The ankle shaft of a walking robot turns with the foot. Between the two cheeks of the shin's fork, 13 mm apart and closed 41 mm above the shaft, it needs a lever that does two jobs.

Take the shaft's centre as datum, x back and y up, with the foot level. First, a spring strut pulls with up to 2,550 N at radius 30 mm, 13° above x. It is held by an M12 × 1.25 stud with an 18 mm foot, and acts 21.5 mm beside the lever's face. The stud comes from either side, as the same lever serves both legs. Second, the lever limits the ankle to 15° toes up and 25° toes down against an 8 mm pin, fixed in the fork at radius 25 mm, straight above.

The shaft has a 21 mm hexagon with corners up and down. It must pull out sideways for service, yet have no play in use. Torque reaches 137 N m. Two a year.

Torque, a threaded eye and a stop in 12 mm of thickness call for steel, so I mill it from 42CrMo4 flat bar and broach the hexagon. That leaves 0.5 mm to each cheek.

A sliding hexagon has play, and play grows under reversing load. A 1.5 mm slit therefore runs down from the lower corner, with an M6 screw across it 17 mm below the centre. Tight, it clamps the shaft; slack, the shaft slides out.

The pin runs in a curved slot 8.4 mm wide, whose ends are the two stops. If the pin took the whole 137 N m, it would press with 137 / 0.025 = 5.5 kN. Over 8 × 12 mm that is 57 MPa. Outside the slot 4.3 mm of metal closes the loop.

The strut pulls beside the lever and tries to tip the stud with 2,550 N × 21.5 mm = 55 N m. The outline keeps about 9 mm from the eye's centre, so the stud's whole foot bears. The thread goes right through, for either leg.

The model, in build123d:

```python
"""Ankle lever. x points back and y up. A screw across its slit clamps it on the axle's hexagon, and the ends of its slot are the ankle's stops."""

import math
from build123d import *

ANKLE_RANGE = (-25, 15)
PITCH = {3: 0.5, 4: 0.7, 5: 0.8, 6: 1, 8: 1.25, 12: 1.75}
CLEAR = {3: 3.4, 4: 4.5, 5: 5.5, 6: 6.6, 8: 9}  # ISO 273 medium
EYE_STUD_D = 12
ANKLE_LEVER = 30
ANKLE_LEVER_ANGLE = 13
ANKLE_LEVER_T = 12
ANKLE_PIN_D = 8
ANKLE_PIN_R = 25
ANKLE_HEX = 21
PINCH_X, PINCH_Y, PINCH_WALL, PINCH_SLIT, PINCH_TAP = -16, -17, 6, 1.5, 10.5  # the lever's clamp screw
HANG = (Align.CENTER, Align.CENTER, Align.MAX)
X, Y, Z = Vector(1, 0, 0), Vector(0, 1, 0), Vector(0, 0, 1)


def at(point, z=Z, x=None):
    """A place whose z points the given way."""
    return Plane(point, x_dir=x, z_dir=z).location


def polar(radius, degrees):
    return radius * math.cos(math.radians(degrees)), radius * math.sin(math.radians(degrees))


def on_z(points, z, way=1):
    return [at((x, y, z), Z * way, X) for x, y in points]


def on_x(points, x, way=1):
    return [at((x, y, z), X * way, Y) for y, z in points]


def drill(places, d, depth):
    with Locations(*places):
        Cylinder(d / 2, depth, align=HANG, mode=Mode.SUBTRACT)


def tap(places, d, depth):
    """A blind thread, with three pitches of core hole under it."""
    drill(places, d, depth)
    drill(places, round(d - PITCH[d] + 0.01, 1), depth + 3 * PITCH[d])


def outline(plane, points, radii=None):
    """A polygon on a plane; radii rounds the corners with those numbers."""
    with BuildSketch(plane) as face:
        with BuildLine():
            Polyline(*points, close=True)
        make_face()
        for k, radius in (radii or {}).items():
            fillet(face.vertices().sort_by_distance((*points[k], 0))[0], radius)
    return face.sketch


ANKLE_EYE = polar(ANKLE_LEVER, ANKLE_LEVER_ANGLE)
PINCH_SCREW = at((PINCH_X, PINCH_Y, 0), -X, Y)

play = 0.2
first, last = (90 + a - math.copysign(math.degrees(play / ANKLE_PIN_R), a) for a in ANKLE_RANGE)
bottom, top = PINCH_Y - PINCH_WALL, ANKLE_PIN_R + ANKLE_PIN_D / 2 + 4.5
with BuildPart() as lever:
    with BuildSketch():
        add(outline(Plane.XY, [(PINCH_X, bottom), (15, bottom), (ANKLE_EYE[0] + 13, ANKLE_EYE[1]), (15, top), (PINCH_X, top)], {1: 10, 2: 9, 3: 14, 4: 12}))
        with BuildLine(mode=Mode.PRIVATE) as path:
            CenterArc((0, 0), ANKLE_PIN_R, first, last - first)
        SlotArc(path.line.edge(), ANKLE_PIN_D + 2 * play, mode=Mode.SUBTRACT)
        RegularPolygon(ANKLE_HEX / 2, 6, major_radius=False, rotation=30, mode=Mode.SUBTRACT)
        Rectangle(PINCH_SLIT, -bottom, align=(Align.CENTER, Align.MAX), mode=Mode.SUBTRACT)
    extrude(amount=ANKLE_LEVER_T / 2, both=True)
    drill(on_z([ANKLE_EYE], ANKLE_LEVER_T / 2), EYE_STUD_D, ANKLE_LEVER_T)
    drill([PINCH_SCREW], CLEAR[6], -PINCH_X)
    tap(on_x([(PINCH_Y, 0)], PINCH_SLIT / 2, -1), 6, PINCH_TAP)

result = lever.part
```
